A cart's electrical cabinet has a hinged panel and a door side by side. Each carries a soft hollow seal, and both seals need a flat face inside the cabinet to close against, to IP54. Datum: the centre of the cabinet's front.

- Cabinet inside: 790 x 294 mm, sheet steel, welded.
- Seals: 18 mm wide and squeezed by 3 mm. Their centre lines form rounded rectangles 260 mm high with 40 mm corners, from x = -356 to -26 and from 72 to 356.
- Between them a removable upright bar carries the inner runs. It is 4 mm thick and centred at x = 23; its ends are 166 mm wide, and it is 282 mm high. Lugs behind hold its ends.
- With the bar out, a backplate of 620 x 242 mm must pass.
- 40 a year.

What the seals need is one flat, stiff face; what the backplate needs is a large hole in it. A ring laser cut from 4 mm S235 gives both. It fills the cabinet's inside, 790 x 294 mm, and is welded and powder coated with it.

The opening is 698 x 246 mm with 33 mm corners. Its edge runs 7 mm inside the seals' centre lines, so the crown of each seal always lands on steel. The backplate passes with 2 mm to spare above and below.

At x = 23 the ring is notched at top and bottom for the bar, with 0.25 mm of play on each side. As both are 4 mm thick, the seals cross from one to the other without a step. But at four places the gap, 0.25 mm wide and 4 mm deep, runs on beneath a seal and lets water into the cabinet; the lugs only cover it from behind. Left open, the joint misses IP54. So the bar's ends are bedded on the lugs in neutral-curing silicone, which also fills the gaps flush with the face. Panel and door stay open until it has cured; it is cut when the bar comes out, and renewed when it goes back. Only 5.75 mm of the ring is left above and below the notches, but the lugs behind cover and stiffen those places.

The part in CadQuery (millimetres):

```python
"""Seal frame, seen from the front; z = 0 is its back, 27 mm behind the cabinet's front."""

import cadquery as cq

SLOT_PLAY = 0.5  # half on each side of the bar; silicone fills it flush with the face when the bar is fitted
CABINET_IN = (790, 294)
SEAL_ENDS = ((-356, -26), (72, 356))
SEAL_H = 260
SEAL_R = 40
FRAME_T = 4
FRAME_LAP = 7
FRAME_WAY = (2 * (SEAL_ENDS[1][1] - FRAME_LAP), SEAL_H - 2 * FRAME_LAP, SEAL_R - FRAME_LAP)
MULLION, MULLION_HEAD = (118, 282), (166, 43)  # it lies flush in notches of the frame, and comes out for the backplate
MULLION_X = (SEAL_ENDS[0][1] + SEAL_ENDS[1][0]) / 2

way = cq.Workplane("XY").rect(*FRAME_WAY[:2]).extrude(FRAME_T).edges("|Z").fillet(FRAME_WAY[2])
notches = (
    cq.Workplane("XY")
    .center(MULLION_X, 0)
    .rect(MULLION_HEAD[0] + SLOT_PLAY, MULLION[1] + SLOT_PLAY)
    .extrude(FRAME_T)
)

frame = cq.Workplane("XY").rect(*CABINET_IN).extrude(FRAME_T).cut(way).cut(notches)

result = frame
```
